Each wheel of a small ridden scooter turns on a fixed axle. This part presses that axle up into a half-round seat in the frame and stops it from turning.

- Axle: 16 mm diameter, with a flat on its underside 6.5 mm from the axis and 9.3 mm wide. The seat is 36 mm long.
- Frame: four M6 threads, 16 mm apart along the axle and 27 mm across it, centred on the seat. Their faces lie 1.5 mm above the flat.
- Screws: 5.5 N·m each, 18 kN together.
- Motor torque on the axle: 15 N·m, both ways.
- Wheel load in a bump: 1,665 N up, 76 mm outward from the seat's middle.
- Room: 54 mm across the axle, between ribs. Motor leads come out at the seat's inner end, which must stay open.
- Indoors, with some damp from shoes.
- 6,000 a year.

All 18 kN should land on the flat, so the part is a plain plate that bridges the 1.5 mm gap and never touches the frame. It works as a short beam between screws 27 mm apart. With the load spread over the flat, its middle sees 9 kN × 11.2 mm = 100 N·m. A plate 36 mm long and 8 mm thick has 384 mm³ there, so 262 MPa; S355 yields at 355. At 6 mm it would reach 465 MPa and bend.

The flat also holds the torque: 18 kN at half its width, 4.65 mm, resists 84 N·m against the 15 asked. In a bump, 1,665 N × 76 mm shifts the seat's pressure 7 mm outward, which is still within its length.

The plate is 46 mm across, which leaves 6 mm of steel outside the 6.6 mm holes and fits between the ribs. A flat outline with four holes needs only laser cutting, and zinc plating keeps off rust.

CAD program (CadQuery, mm):

```python
"""Axle clamp. Its screws take 5.5 N m, which presses the flat with 18 kN."""

import cadquery as cq

FRAME_X = 214
SEAT_X = 178
CLAMP_T, CLAMP_W, CLAMP_HOLE, CLAMP_SCREWS = 8, 46, 6.6, [(x, y) for x in (188, 204) for y in (-13.5, 13.5)]

middle = (SEAT_X + FRAME_X) / 2
clamp = (
    cq.Workplane("XY")
    .box(FRAME_X - SEAT_X, CLAMP_W, CLAMP_T, centered=(True, True, False))
    .edges("|Z")
    .fillet(4)
    .faces(">Z")
    .workplane(origin=(0, 0, CLAMP_T))
    .pushPoints([(x - middle, y) for x, y in CLAMP_SCREWS])
    .hole(CLAMP_HOLE)
)

result = clamp
```
